A serving robot's drive wheel must not hang on its gear motor's shaft. This part holds motor, wheel bearings and support on one axis. Distances run outward from the motor's face.
- Motor: 42 mm across; pilot 25 mm, 2.5 high; four M4 threads, 8 deep, on a 32 mm circle.
- Support: a 3 mm steel cheek from 0 to 3 mm, with a 42.2 mm hole and four 4.5 mm holes on a 52 mm circle.
- Axle: 12 mm, in two 6901 bearings (12 x 24 x 6) at 24 to 30 and 35 to 41 mm. Its 18 mm head lies inboard of them, with two M5 set screws at 11 and 18.5 mm, to be fitted from above.
- A cover closes the outboard end, on the motor's screws.
- Wheel: centred at 50 mm, with a 114 mm dish round this part. Up to 250 N radially.
- 600 a year.

Everything here shares one axis, so it's a turned part, in 6061-T6 bar. The body is 42 mm across, like the motor, and passes through the cheek. A 62 x 5 mm flange rests on the cheek's outer face and takes the four support screws.

The wheel overhangs. With 250 N at 50 mm and bearing centres at 27 and 38 mm, the outer bearing sees 250 x 23 / 11 = 520 N, about a third of a 6901's static rating; a side load at the tyre comes on top. Both bearings sit in one 24 mm bore, 17 mm deep and toleranced H7, so they're in line from a single setting. A 21 mm bore behind it leaves a 1.5 mm shoulder for the outer ring and clears the axle's head by as much.

Four 4.5 mm holes run the full 41 mm, so the motor's own screws clamp cover, housing and gearbox together. They leave 1.75 mm of wall beside the bearing seat. A 3 mm deep recess takes the motor's pilot. Two 5.5 mm radial holes let the set screws and their key through.

CAD program (CadQuery, mm):

```python
"""Bearing housing."""

import cadquery as cq

CLEAR = {3: 3.4, 4: 4.5, 5: 5.5, 6: 6.6, 8: 9}  # clearance holes, ISO 273
MOTOR_D = 42
MOTOR_PILOT = 25
MOTOR_PCD = 32
HOUSING_L, HOUSING_BORE, FLANGE_D, FLANGE_T, FLANGE_PCD, PILOT_DEEP, KEY_HOLE = 41, 21, 62, 5, 52, 3, 5.5
BEARING_D = 24
BEARING_W = 6
BEARING_GAP = 5
BEARING_AT = (HOUSING_L - 2 * BEARING_W - BEARING_GAP, HOUSING_L - BEARING_W)  # outward from the motor's face, as are the next
SET_SCREWS_AT = (11, 18.5)
ARM_T = 3

flange = cq.Workplane("XY").workplane(offset=ARM_T).circle(FLANGE_D / 2).extrude(FLANGE_T)

housing = (
    cq.Workplane("XY")
    .circle(MOTOR_D / 2)
    .extrude(HOUSING_L)
    .union(flange)
    .faces(">Z")
    .workplane(origin=(0, 0, 0))
    .hole(HOUSING_BORE)
    .faces("<Z")
    .workplane(origin=(0, 0, 0))
    .hole(MOTOR_PILOT + 0.1, PILOT_DEEP)
    .faces(">Z")
    .workplane(origin=(0, 0, 0))
    .hole(BEARING_D, HOUSING_L - BEARING_AT[0])
    .faces("<Z or >Z")
    .edges()
    .chamfer(0.4)
)

for pcd in (MOTOR_PCD, FLANGE_PCD):
    housing = (
        housing.faces(">Z")
        .workplane(origin=(0, 0, 0))
        .polarArray(pcd / 2, 45, 360, 4)
        .hole(CLEAR[4])
    )

# the key reaches the set screws here
key_holes = (
    cq.Workplane("XZ")
    .pushPoints([(0, z) for z in SET_SCREWS_AT])
    .circle(KEY_HOLE / 2)
    .extrude(-MOTOR_D)
)

result = housing.cut(key_holes)
```
